- Chassis of a small push-along robot toy that carries a turning torso. Heights are from the table, lengths from the middle.
- It is also the ballast: at least 12 g, kept low.
- Two 1.2 mm wire axles lie crosswise, 5 mm up and 23.5 mm apart. Each arrives with both 10 mm wheels captive on it, so it can't be threaded in. The wheels turn on the wire; their inner faces are 10.95 mm from the centre plane.
- The torso's 7 mm column stands at 19.9 mm. Its 5.5 mm spigot turns below that. A spring presses up against a face at 15.2 mm, over a 9 mm washer fitted from below.
- Coupling pin: 2.4 mm across, tip at 8 mm, 22.6 mm from the middle.
- Opposite end, also at 22.6 mm: a flat link swings at 5.3 mm on a rivet with a 1.6 mm shank and 2.3 mm grip.
- Wheels and torso must withstand a 90 N pull.
- 200,000 a year, indoors.

The base needs weight, a bearing and many small features in one piece, so it is a zinc die casting. It is cored from below with 1 mm main walls and nickel plated under a gold-tinted lacquer.

The body is 34.6 x 21 mm and 7 mm high. A hollow pedestal rises from it to the column's seat. Inside, a boss with a 5.7 mm hole gives the spigot 4.4 mm of bearing below its lead-in and ends at 15.2 mm for the spring. A cross web ties it to the pedestal's walls.

The axles come with their wheels on, so they drop into open notches 1.4 mm wide. A punch then drives the lips in until only 0.7 mm stays open under the 1.2 mm wire. The lugs round the notches reach 10.8 mm from the centre plane and keep the wheels off the side walls.

Each end has a tongue. One carries the drafted coupling pin. The other has a 4.2 mm boss that lifts the link to 5.3 mm, with a 1.8 mm hole for its rivet.

CAD program (CadQuery, mm):

```python
"""Base."""

from math import asin, atan2, cos, degrees, hypot, radians, sin, tan
import cadquery as cq

WALL = 1
DRAFT = 1
EDGE = 0.4
LEAD_IN = 0.3  # at the mouths of hidden bores
BASE_L, BASE_W, BASE_SLOPE = 34.6, 21, 6
BASE_Z, DECK_Z, STEP_Z, PEDESTAL_Z = 3, 10, 12.3, 20.2
STEP_L, STEP_W = 20.6, 14
PEDESTAL_L, PEDESTAL_W = 13.6, 9.6
HOLLOW_L, HOLLOW_W = 0.6, 0.35  # depth of the curve in the pedestal's end and side faces
SEAT_D, SEAT_Z = 8, 19.9
BEARING_D, BRIDGE_L, BRIDGE_Z = 7.7, 4.6, 15.2  # the waist bearing inside the pedestal, and what ties it to the walls
WAIST_HOLE = 5.7
TONGUE_W, TONGUE_R, TONGUE_T, TONGUE_EDGE = 8.4, 2.4, 1.7, 0.3
HITCH_X, HITCH_D, HITCH_Z = 22.6, 2.4, 8
LINK_BOSS_D, LINK_Z = 4.2, 5.3
LINK_RIVET_HOLE = 1.8
LUG_W, LUG_IN, LUG_OUT = 3.4, 8.3, 10.8  # axle lugs
NOTCH_W = 1.4  # as cast
STAKE_GAP, STAKE_MOUTH, STAKE_DEPTH = 0.7, 2.6, 0.9
WHEELBASE = 23.5
WHEEL_D = 10
AXLE_D = 1.2
AXLE_Z = WHEEL_D / 2
SLOPE = tan(radians(DRAFT))


def polar(radius, angle, about=(0, 0)):
    return about[0] + radius * cos(radians(angle)), about[1] + radius * sin(radians(angle))


def tangent(point, centre, radius):
    """Where a line from the point touches the circle, passing it on the left."""
    x, y = centre[0] - point[0], centre[1] - point[1]
    return polar(radius, degrees(atan2(y, x) + asin(radius / hypot(x, y))) + 90, centre)


def tapered_pin(d, z_small, z_large, x=0, draft=DRAFT):
    """A drafted pin or core about an upright axis, d across at its small end."""
    small, large, high = d / 2, d / 2 + abs(z_large - z_small) * tan(radians(draft)), abs(z_large - z_small)
    radii = (small, large) if z_large > z_small else (large, small)
    return cq.Workplane(obj=cq.Solid.makeCone(*radii, high, cq.Vector(x, 0, min(z_small, z_large))))


def rounded_rect(length, width, radius):
    return cq.Sketch().rect(length, width).vertices().fillet(radius)


def pedestal_section(plane, foot, top, hollow):
    """The step and the hollow faces above it."""
    step_x, crown_x = foot / 2 - (STEP_Z - DECK_Z) * SLOPE, top / 2
    run, rise = crown_x - step_x, PEDESTAL_Z - STEP_Z
    slant = hypot(run, rise)
    mid_x = (step_x + crown_x) / 2 - hollow * rise / slant
    mid_z = (STEP_Z + PEDESTAL_Z) / 2 + hollow * run / slant
    return (
        cq.Workplane(plane)
        .moveTo(-foot / 2, DECK_Z)
        .lineTo(foot / 2, DECK_Z)
        .lineTo(step_x, STEP_Z)
        .threePointArc((mid_x, mid_z), (crown_x, PEDESTAL_Z))
        .lineTo(-crown_x, PEDESTAL_Z)
        .threePointArc((-mid_x, mid_z), (-step_x, STEP_Z))
        .close()
    )


def tongue():
    root = (BASE_L / 2 - WALL, TONGUE_W / 2)
    nose = tangent(root, (HITCH_X, 0), TONGUE_R)
    return (
        cq.Workplane("XY", origin=(0, 0, BASE_Z))
        .moveTo(root[0], -root[1])
        .lineTo(nose[0], -nose[1])
        .threePointArc((HITCH_X + TONGUE_R, 0), nose)
        .lineTo(*root)
        .close()
        .extrude(TONGUE_T, taper=2 * DRAFT)
        .faces(">Z")
        .edges("not <X")
        .fillet(TONGUE_EDGE)
    )


def base_skin():
    """The base's outside, before it is cored."""
    pedestal = (
        pedestal_section("XZ", STEP_L, PEDESTAL_L, HOLLOW_L)
        .extrude(STEP_W, both=True)
        .intersect(pedestal_section("YZ", STEP_W, PEDESTAL_W, HOLLOW_W).extrude(STEP_L, both=True))
        .edges()
        .filter(lambda e: e.Center().z > DECK_Z + 0.01)
        .fillet(EDGE)
    )
    skin = (
        cq.Workplane("XY", origin=(0, 0, BASE_Z))
        .rect(BASE_L, BASE_W)
        .extrude(DECK_Z - BASE_Z, taper=BASE_SLOPE)
        .edges()
        .filter(lambda e: e.Center().z > BASE_Z + 1)
        .fillet(EDGE)
        .union(pedestal)
        .edges(
            cq.selectors.BoxSelector(
                (-STEP_L / 2 - EDGE, -STEP_W / 2 - EDGE, DECK_Z - 0.01),
                (STEP_L / 2 + EDGE, STEP_W / 2 + EDGE, DECK_Z + 0.01),
            )
        )
        .fillet(EDGE)
    )

    # Tongues, hitch pin and link boss
    nearest = cq.selectors.NearestToPointSelector
    tongue_top = BASE_Z + TONGUE_T
    return (
        skin.union(tongue())
        .union(tongue().mirror("YZ"))
        .edges(nearest((-BASE_L / 2, 0, tongue_top)) + nearest((BASE_L / 2, 0, tongue_top)))
        .fillet(EDGE)
        .union(tapered_pin(HITCH_D, HITCH_Z, BASE_Z + 1, -HITCH_X))
        .edges(nearest((-HITCH_X, 0, tongue_top)))
        .fillet(TONGUE_EDGE)
        .union(tapered_pin(LINK_BOSS_D, LINK_Z, BASE_Z + 1, HITCH_X))
        .edges(nearest((-HITCH_X, 0, HITCH_Z)))
        .fillet(EDGE)
        .union(axle_lugs())
    )


def axle_lugs():
    """Four bosses through the side walls: they carry the axles and keep the wheels off the walls."""
    return (
        cq.Workplane("XY", origin=(0, 0, BASE_Z))
        .rarray(WHEELBASE, LUG_OUT + BASE_W / 2 - WALL, 2, 2)
        .rect(LUG_W, LUG_OUT - BASE_W / 2 + WALL)
        .extrude(AXLE_Z - BASE_Z + LUG_W / 2, taper=DRAFT)
    )


def base_room():
    """What the core takes out from below"""
    deck = DECK_Z - WALL
    room = (
        cq.Workplane("XY", origin=(0, 0, BASE_Z))
        .rect(BASE_L - 2 * WALL, BASE_W - 2 * WALL)
        .extrude(deck - BASE_Z, taper=BASE_SLOPE)
        .edges()
        .filter(lambda e: e.Center().z > BASE_Z + 1)
        .fillet(EDGE)
    )
    bridge_l, bridge_w = PEDESTAL_L + EDGE, PEDESTAL_W - EDGE / 2
    sections = [
        rounded_rect(length, width, 2 * EDGE).moved(cq.Location(cq.Vector(0, 0, z)))
        for z, length, width in (
            (deck, STEP_L - 2 * WALL, STEP_W - 2 * WALL),
            (STEP_Z - EDGE, STEP_L - 2 * WALL - EDGE, STEP_W - 2 * WALL - EDGE),
            (BRIDGE_Z, bridge_l, bridge_w),
            (PEDESTAL_Z - WALL, PEDESTAL_L - 2 * WALL, PEDESTAL_W - 2 * WALL),
        )
    ]
    bridge = (
        cq.Workplane("XY", origin=(0, 0, BRIDGE_Z))
        .rect(BRIDGE_L, STEP_W)
        .extrude(PEDESTAL_Z - BRIDGE_Z, taper=-2 * DRAFT)
    )
    room = (
        room.union(cq.Workplane("XY").placeSketch(*sections).loft(ruled=True))
        .cut(bridge)
        .edges()
        .filter(
            lambda e: e.Center().z > PEDESTAL_Z - WALL - 0.01
            or (e.Center().z > BRIDGE_Z + 1 and abs(e.Center().x) < BRIDGE_L / 2 + EDGE)
        )
        .fillet(EDGE)
        .cut(tapered_pin(BEARING_D, BRIDGE_Z, PEDESTAL_Z, draft=2 * DRAFT))
    )
    lug = (
        cq.Workplane("XY", origin=(0, 0, BASE_Z))
        .placeSketch(rounded_rect(LUG_W, LUG_W, EDGE))
        .extrude(DECK_Z - BASE_Z, taper=-2 * DRAFT)
    )
    for x in (-WHEELBASE / 2, WHEELBASE / 2):
        for y in (-LUG_IN - LUG_W / 2, LUG_IN + LUG_W / 2):
            room = room.cut(lug.translate((x, y, 0)))
    return room


def waist_core():
    """The column's seat, and the spigot's bearing under it."""
    return (
        tapered_pin(SEAT_D, SEAT_Z, PEDESTAL_Z + 1, draft=30)
        .union(tapered_pin(WAIST_HOLE, BRIDGE_Z, SEAT_Z))
        .union(tapered_pin(WAIST_HOLE, SEAT_Z - LEAD_IN, SEAT_Z, draft=45))
    )


staked = True

base = (
    base_skin()
    .cut(base_room())
    .cut(waist_core())
    .cut(tapered_pin(LINK_RIVET_HOLE, LINK_Z, BASE_Z, HITCH_X))
)

# Axle notches: cast open, then a punch drives their lips in under the wire
under = BASE_Z - AXLE_Z
if staked:
    half = [(STAKE_GAP / 2, 0), (STAKE_GAP / 2, under + STAKE_DEPTH), (NOTCH_W / 2, under + STAKE_DEPTH), (STAKE_MOUTH / 2, under)]
else:
    half = [(NOTCH_W / 2, 0), (NOTCH_W / 2 - 2 * under * SLOPE, under)]
outline = half[::-1] + [(-x, z) for x, z in half]
for x in (-WHEELBASE / 2, WHEELBASE / 2):
    seat = cq.Workplane("XZ", origin=(x, 0, AXLE_Z)).circle((AXLE_D if staked else NOTCH_W) / 2).extrude(BASE_W, both=True)
    mouth = cq.Workplane("XZ", origin=(x, 0, AXLE_Z)).polyline(outline).close().extrude(BASE_W, both=True)
    base = base.cut(seat.union(mouth))

result = base
```
